Two doors of a kiosk hang on lift-off hinges, two to a door. Each hinge needs a pin standing on a fixed steel leaf.

Heights are from the leaf's top face.
- The leaf is 4.76 mm thick, with an 8.00 mm reamed hole. Some leaves lie directly on a floor plate, so nothing may come out below.
- At the lower hinges the door's edge, 1.5 mm sheet with an 8.5 mm hole, must ride 1.5 mm above the leaf. On top of it lies a 3 mm plate with an 8.2 mm hole, which locates the door.
- At the upper hinges only the 3 mm plate is present, with its underside at 2.0 mm.
- The heavier door puts 390 N down on its lower pin and 100 N sideways on each.
- The door turns up to 129 degrees and is lowered on to both pins by hand.
- Indoors, washed down; 800 pins a year.

One turned pin serves all four hinges. It is 304, since washing water collects on the leaf.

The shank is 8.04 mm, a 0.04 mm press fit, with a short taper to start it. It is 4.3 mm long in a 4.76 mm leaf, so the collar seats before the end can touch the floor plate.

The collar is 12 mm across and 1.5 thick and sets the door's height. On the ring outside the 8.5 mm hole, 390 N presses with about 7 MPa. At the upper hinges the plate clears it by 0.5 mm, so the lower pin alone carries the weight.

Above it the pin is 7.95 mm, leaving 0.25 mm in the locating plate for free turning. The side load acts 3 mm above the collar: 100 x 3 / 49 mm³ is 6 MPa, so strength does not set the diameter. The pin ends at 10.5 mm with a tapered tip that finds the hole as the door comes down.

The part in build123d (millimetres):

```python
"""Hinge pin."""

from build123d import *

COLLAR = 1.5
PIN_SHANK = 4.3  # ends inside its leaf, so the collar seats first


def turned(*corners):
    """Revolves a profile of (diameter, z) corners about z."""
    with BuildSketch(Plane.XZ) as profile:
        Polygon(*[(d / 2, z) for d, z in corners], align=None)
    revolve(profile.sketch, Axis.Z)


with BuildPart() as part:
    turned((0, -PIN_SHANK), (7.4, -PIN_SHANK), (8.04, 0.3 - PIN_SHANK), (8.04, 0), (12, 0), (12, COLLAR), (7.95, COLLAR), (7.95, 9.5), (6, 10.5), (0, 10.5))

result = part.part
```
